Inside the left ear of a toy cat's helmet there is a shallow hollow, and it needs a coloured accent in the form of an upturned V.

Seen from the front, with u along the ear's root and d outward to its tip, the hollow's edge lies 0.1 mm outside the polygon (−9, 48.4), (−5.6, 55.5), (−0.8, 61.8), (0.4, 62.2), (1.8, 61.6), (7.5, 55.2), (11.3, 49.5), (10.4, 48.6). Its floor leans back by 25° toward the tip. Measured straight back, the hollow is 1.1 mm deep, and so is the wall behind it. Two 1.4 mm holes go straight back through that wall at (−4.6, 53) and (1, 59.6), into a hollow ear.

The accent is put in from the front. It carries no load, but small fingers will scratch at it. We need 100,000 a year.

This is a trim piece that must lie close in its hollow and resist fingernails. Tinted polycarbonate, injection moulded, gives the colour right through, so scratches don't show another one.

The outer edges follow the hollow with 0.1 mm of gap. Inside them I leave the middle open, which makes the V: one limb is about 4 mm wide, the other a little over 2 mm. Measured straight back it is 1.25 mm thick, so it stands 0.15 mm proud and its edge catches the light.

Front and back both lean by 25° like the floor, while the two pegs point straight back, along the way it is fitted. They are 1.3 mm across in the 1.4 mm holes and 1.9 mm long, so they go right through the wall. They only place the piece; glue holds it. The mould parts at the leaning back, with the pegs in the core.

The part in CadQuery (millimetres):

```python
"""Left ear insert, as it stands in the helmet.

The origin is the helmet's centre; x runs to the cat's left, y back and z up. Seen from the front, u and d count from
there too, with d turned 45 degrees from upright toward the cat's left. The ear's face, into which the hollow is sunk,
lies 4 mm before the plane of the ear's ridge.
"""

import math
import cadquery as cq

EAR_TURN, EAR_LEAN, EAR_ROOT, EAR_FACE = 45, 25, 45.5, 4
EAR_V = [(-9, 48.4), (-5.6, 55.5), (-0.8, 61.8), (0.4, 62.2), (1.8, 61.6), (7.5, 55.2), (11.3, 49.5), (10.4, 48.6), (9, 48.6), (5.6, 54), (2.6, 57), (1, 57), (-2.2, 53.4), (-4.6, 48.4)]
EAR_PEGS = [(-4.6, 53), (1, 59.6)]


def ear_point(u, d, forward=0):
    """u along the ear's root, d outward, on the leaning plane of its ridge or so far before it."""
    c, s = math.cos(math.radians(EAR_TURN)), math.sin(math.radians(EAR_TURN))
    return cq.Vector(u * c + d * s, (d - EAR_ROOT) * math.tan(math.radians(EAR_LEAN)) - forward, d * c - u * s)


def ear_prism(points, f0, f1):
    outline = cq.Wire.makePolygon([ear_point(u, d, f0) for u, d in points], close=True)
    return cq.Workplane(obj=cq.Solid.extrudeLinear(outline, [], cq.Vector(0, f0 - f1, 0)))


def ear_pegs(d, f0, f1):
    return cq.Workplane().newObject(
        [cq.Solid.makeCylinder(d / 2, f0 - f1, ear_point(u, v, f0), cq.Vector(0, 1, 0)) for u, v in EAR_PEGS]
    )


result = ear_prism(EAR_V, EAR_FACE + 0.15, EAR_FACE - 1.1).union(ear_pegs(1.3, EAR_FACE - 0.6, EAR_FACE - 3))
```
